- Stiffener under the upper skin of a drone's outer wing, to keep the skin from buckling.
- Datum: x outboard from the aircraft's centreline, y aft from its nose, z up from the chord plane.
- It runs along y 996, between a web whose rear face is at y 960 and a rear spar at y 1,036.
- End ribs: faces at x 826.1 and 1,229. It crosses two more ribs, at x 1,006 and 1,083, which can be notched from above.
- Skin: polycarbonate 1.2 mm thick. At y 997.5 its underside is about 19.6 mm above the chord plane at the inner end and 18.8 at the outer; there it falls aft by 0.16 and 0.12 mm per millimetre.
- Skin stress: 4.3 MPa from full sun, plus up to 1.7 MPa for each g.
- 120 a year, two per aircraft.

Without a support, the skin between web and rear spar is 76 mm wide and buckles at about 2.2 MPa, half of what the sun alone puts in. A stringer at y 996 leaves bays of at most 38.5 mm, which hold about 8.5 MPa.

It is a strip of plywood standing on edge, 3 mm thick and 7 mm high, so the wood is stiff in the direction in which the skin wants to bulge. Laser cutting lets the top edge follow the skin's slight fall along the span, with 0.19 mm left for paste at the rear face. The skin also falls aft, and the edge is cut square, so at the front face the gap is about 0.7 mm at the inner end and 0.5 at the outer. The bead of paste must be thick enough to fill that. The lower edge runs parallel, which keeps the same 7 mm in every rib notch.

It is 402.7 mm long and fits between the end ribs with about 0.1 mm at each end. One unbroken length crosses both middle ribs; the notches are in the ribs, so the stringer keeps its full height.

CAD program (CadQuery, mm):

```python
"""Second panel stringer, drawn lying flat: x runs outboard from the aircraft's centreline, y up from the chord plane,
and z through the thickness from its middle, which stands 996 aft of the nose."""

import math
import cadquery as cq

WALL = 1.2
PANEL_BOND = 0.19
OVER = 0.02  # a section runs this far past the parting
HALF_SPAN, JOINT_X = 1600, 820
HINGE_Y, HINGE_R, TRAILING_Y = 1058, 12, 1180
WEDGE_RUN = 10  # a wedge would end this far behind its blunt trailing edge
ARCHED_NOSE = (0.4, 0.5, 0.4)  # crest along the chord; pull of the nose up and aft
WING_BOTTOM = HINGE_R  # the wing is flat below
# station, leading edge, crest, depth, start of the tail
OUTER_WING = [
    (JOINT_X - 20, 848.8, 27.5, WING_BOTTOM, HINGE_Y), (1060, 882.6, 24.3, WING_BOTTOM, HINGE_Y), (1310, 915, 21, WING_BOTTOM, HINGE_Y),
    (1480, 940, 17, 10, 1072), (1530, 953, 15, 9, 1078), (1562, 972, 12.5, 8, 1086), (1582, 994, 10, 6.5, 1094),
    (1594, 1020, 7, 5, 1102), (HALF_SPAN, 1044, 4.5, 4, 1108)]
RIB_T = 3
STRINGER_H = 7
STRINGER_Y, INNER, OUTER = 996, 826.2, 1228.9  # y, inner end, outer end


def blend(rows, at):
    """The row at that station, on curves that pass through the given rows and never overshoot them."""
    steps = [b[0] - a[0] for a, b in zip(rows, rows[1:])]
    rates = [[(v - u) / h for u, v in zip(a, b)] for a, b, h in zip(rows, rows[1:], steps)]
    inner = [[3 * (g + h) / ((2 * h + g) / p + (h + 2 * g) / q) if p * q > 0 else 0 for p, q in zip(a, b)]
             for a, b, g, h in zip(rates, rates[1:], steps, steps[1:])]
    slopes = [rates[0], *inner, rates[-1]]
    k = max(0, min(len(steps) - 1, sum(r[0] <= at for r in rows) - 1))
    t, h = (at - rows[k][0]) / steps[k], steps[k]
    return [(1 + 2 * t) * (1 - t) ** 2 * a + t * (1 - t) ** 2 * h * p + t * t * (3 - 2 * t) * b + t * t * (t - 1) * h * q
            for a, b, p, q in zip(rows[k], rows[k + 1], slopes[k], slopes[k + 1])]


def stations(inner, outer, step):
    """Even stations from end to end, no more than step apart."""
    n = math.ceil((outer - inner) / step)
    return [inner + (outer - inner) * k / n for k in range(n)] + [outer]


def foil_section(row):
    """Control points of the three cubics of the upper side of an aerofoil: nose, back, tail."""
    x, lead, high, depth, start = row
    thick = min(depth, high)
    share, rise, sweep = ARCHED_NOSE
    peak = lead + (start - lead) * share
    run, end = (start - peak) / 3, TRAILING_Y + WEDGE_RUN
    slope = min(thick / (end - start), 0.7 * (high - thick) / run)
    nose = [(lead, -OVER), (lead, high * rise), (lead + (peak - lead) * sweep, high), (peak, high)]
    back = [(peak + run, high), (start - run, thick + slope * run), (start, thick)]
    tail = [(start + (end - start) * k / 3, thick - (thick + OVER) * k / 3) for k in (1, 2, 3)]
    return [cq.Vector(x, y, z) for y, z in nose + back + tail]


def control_points(at, depth):
    """A section of the surface that lies depth under the wing's upper side."""
    points, before, after = (foil_section(blend(OUTER_WING, at + step)) for step in (0, -0.2, 0.2))
    spans = [b - a for a, b in zip(before, after)]
    legs = [b - a for a, b in zip(points, points[1:])]
    shifts = []
    for k, span in enumerate(spans):
        a, b = (leg.cross(span).normalized() for leg in (legs[max(k - 1, 0)], legs[min(k, len(legs) - 1)]))
        shifts.append((a + b) * (depth / (1 + a.dot(b))))
    lead = sum(shift.x for shift in shifts) / len(shifts)
    return [p + shift + span * ((lead - shift.x) / span.x) for p, shift, span in zip(points, shifts, spans)]


def curve(at, depth):
    """Close points along a section, each as x, y, z."""
    points = [p.toTuple() for p in control_points(at, depth)]
    return [[a * (1 - t) ** 3 + b * (3 * t * (1 - t) ** 2) + c * (3 * t * t * (1 - t)) + d * t ** 3 for a, b, c, d in zip(*points[k:k + 4])]
            for k in (0, 3, 6) for t in (i / 50 for i in range(51))]


def crossing(pairs, at):
    """The second value where the first passes at."""
    return next(v + (w - v) * (at - a) / (b - a) for (a, v), (b, w) in zip(pairs, pairs[1:]) if a != b and (a - at) * (b - at) <= 0)


def stringer_top(x, y):
    section = [(aft, z) for _, aft, z in curve(x, WALL + PANEL_BOND)]
    return min(crossing(section, y - RIB_T / 2), crossing(section, y + RIB_T / 2))


top = [(x, stringer_top(x, STRINGER_Y)) for x in stations(INNER, OUTER, 70)]
bottom = [(x, z - STRINGER_H) for x, z in top]

result = cq.Workplane("XY").polyline(bottom + top[::-1]).close().extrude(RIB_T / 2, both=True)
```
